A robot's three-jaw chuck picks up a sprung tracing pen and puts it down again. Design the body that the chuck grips and the pen slides in.

Take the chuck's front face as zero. The jaws are 14 mm wide, touch from 8 to 18 mm, and close on a radius of 15 mm with up to 204 N each. Below 8 mm their slides reach in to 13 mm from the axis.

Inside, from the open end, come a screwed collar (M22 × 1.5, reaching 12 mm in), the pen's head (19.9 mm across, 30 mm long) and a spring (14 mm across, 30 mm long as fitted). The pen pushes in by 8 mm, and its stem, 22 mm long behind the head, then stops on your floor. It presses with up to 6.5 N and must move freely. We build 400 a year.

The jaws must not squeeze the bore in which the pen slides. So the holder has a solid end 22 mm thick, and the jaws close on that. Collar, head and spring then take 12 + 30 + 30 = 72 mm, and the whole is 94 mm long.

It is turned from 6061 bar. The outside is 30 mm, to suit the jaws. The first 8.5 mm is reduced to 24 mm, which clears the jaw slides by at least 1 mm at the side, and leaves 0.5 mm between them and the shoulder.

The bore is 20 mm, so the pen's head has 0.1 mm of play, and the wall is 5 mm. At the mouth the M22 × 1.5 thread runs 14.5 mm deep, more than the collar needs, and leaves 4 mm of wall.

A 3 mm hole runs through the wall, 25 mm from the chuck's face. It is there to vent the air that the close-fitting head pumps. A hole through the solid end would open against the chuck's flat face, which shuts it, and the air would be left with the 0.05 mm gap round the head. So the vent opens the spring's room to the side, 5.5 mm clear of the jaws. Whether the air then escapes fast enough for the pen to follow the board is to be tested.

The model, in build123d:

```python
"""Pen holder."""

from build123d import *

Z = Vector(0, 0, 1)
LEAD_IN = 0.5


def point(place, x=0, y=0, z=0):
    return (place * Pos(x, y, z)).position


def heading(place, way=Z):
    return point(place, *way) - place.position


HOLDER = 30
HOLDER_LENGTH = 94
COLLAR_THREAD, COLLAR_PITCH, COLLAR_NECK, HOLDER_VENT = 22, 1.5, 12, 3
HOLDER_VENT_HEIGHT = 25  # in the spring's room, clear of the jaws
PEN_HEAD = 20
PEN_HEAD_LENGTH = 30
PEN_SPRING = {"wire": 0.9, "outer": 14, "active_coils": 8, "free_length": 40, "fitted_length": 30}


def outline(corners, plane=Plane.XY):
    """A polygon; a corner with a third number is rounded by that radius."""
    with BuildSketch(plane) as sketch:
        Polygon(*[c[:2] for c in corners], align=None)
        for x, y, radius in (c for c in corners if len(c) == 3):
            fillet(sketch.vertices().sort_by_distance((x, y, 0))[0], radius)
    return sketch.sketch


def turned(profile, place=Location(), mode=Mode.ADD):
    """Revolves a profile of (radius, height) about the Z of a place."""
    revolve(outline(profile, Plane(place * Plane.XZ.location)), Axis(place.position, heading(place)), mode=mode)


def rod(d, start, end, *places, mode=Mode.ADD):
    with Locations(*[p * Pos(0, 0, (start + end) / 2) for p in places or [Location()]]):
        Cylinder(d / 2, abs(end - start), mode=mode)


def bore(d, start, end, *places):
    rod(d, start, end, *places, mode=Mode.SUBTRACT)


def steps(*rows, inside=False, edge=LEAD_IN):
    """A turned contour through rows of (diameter, from, to), with a lead-in at both ends."""
    contour = [(d / 2, z) for d, start, end in rows for z in (start, end)]
    (r0, z0), (r1, z1), lead = contour[0], contour[-1], edge if inside else -edge
    return [(r0 + lead, z0), (r0, z0 + edge), *contour[1:-1], (r1, z1 - edge), (r1 + lead, z1)]


def blank(outside, inside=()):
    """Revolves an outer contour and a bore, both listed with rising z."""
    turned([*outside, *(inside[::-1] or [(0, outside[-1][1]), (0, outside[0][1])])])


HOLDER_OUTSIDE = steps((24, 0, 8.5), (HOLDER, 8.5, HOLDER_LENGTH))
HOLDER_FLOOR, HOLDER_THREAD_END = HOLDER_LENGTH - COLLAR_NECK - PEN_HEAD_LENGTH - PEN_SPRING["fitted_length"], HOLDER_LENGTH - COLLAR_NECK - 2.5
HOLDER_CORE = (COLLAR_THREAD - COLLAR_PITCH, HOLDER_THREAD_END - 3, HOLDER_LENGTH)

with BuildPart() as holder:
    blank(HOLDER_OUTSIDE)
    bore(COLLAR_THREAD, HOLDER_THREAD_END, HOLDER_LENGTH)
    bore(*HOLDER_CORE)
    bore(PEN_HEAD, HOLDER_FLOOR, HOLDER_LENGTH)
    bore(HOLDER_VENT, 0, HOLDER, Pos(0, 0, HOLDER_VENT_HEIGHT) * Rot(0, 90, 0))  # through one side, since the chuck shuts the end

result = holder.part
```
